Two of these sit side by side on the front of a stone-cutting spindle and bring cutting water to its nozzles.

- Seat: a flat face 300 mm long, of 3 mm aluminium sheet that lies on the spindle's housing. The two manifolds' centre lines are 112 mm apart.
- Threads in the housing, under the sheet: three M6 on the centre line, at 0 and ±110 mm. The sheet has clearance holes for them.
- Each manifold has two separate ways. Every way takes a hose fitting at the rear end and a nozzle at the front end, all M14 × 1.5 with 10 mm of thread. The hexagons are up to 18 mm across flats and need a spanner.
- Flow: 2.5 l/min in each way, at up to 10 bar.
- Nothing may stand up where the hoses cross.
- Water with marble dust; light weight.
- 80 a year.

Two straight ways through a bar are all that is needed, so the part is sawn from 80 × 25 mm 6061 flat bar, milled to size and drilled; a casting would gain nothing. The ends are milled too, because the fittings seal on them. It measures 76 × 270 × 24 mm, and the pair leaves 36 mm between them.

The ways are 12.5 mm, which is also the tapping drill for M14 × 1.5, so one drill makes both way and thread core. At 270 mm they are drilled from both ends and meet in the middle. The water moves at only about 0.3 m/s, so little pressure is lost.

They lie 40 mm apart, which leaves room between them for a spanner on 18 mm hexagons and for the screws. But they are only 12 mm above the seat, which runs on 15 mm past each end, and a spanner's head reaches nearly 20 mm from the hexagon's middle. So the hose fittings and nozzles are tightened before the manifold is screwed to its seat. The screw heads are sunk 7 mm, with 7 mm of metal left between counterbore and way. The thinnest wall over a way is 5 mm, at the threads, and 10 bar loads it with about 1.4 MPa. The bar is anodised against the wet.

The model, in CadQuery:

```python
"""Water manifold."""

import cadquery as cq

CLEAR = {6: 6.6}
MANIFOLD_SCREWS = [(0, -110), (0, 0), (0, 110)]
MANIFOLD = (76, 270, 24)
WATER_WAYS = [(-20, 12), (20, 12)]

result = (
    cq.Workplane("XY")
    .box(*MANIFOLD, centered=(True, True, False))
    .faces(">Z")
    .workplane(origin=(0, 0, 0))
    .pushPoints(MANIFOLD_SCREWS)
    .cboreHole(CLEAR[6], 13, 7)
    .faces(">Y")
    .workplane(origin=(0, 0, 0))
    .pushPoints(WATER_WAYS)
    .hole(12.5)
)

# tapped ends of the water ways
for side in (">Y", "<Y"):
    result = (
        result.faces(side)
        .workplane(origin=(0, 0, 0))
        .pushPoints(WATER_WAYS)
        .hole(14, 13)
    )
```
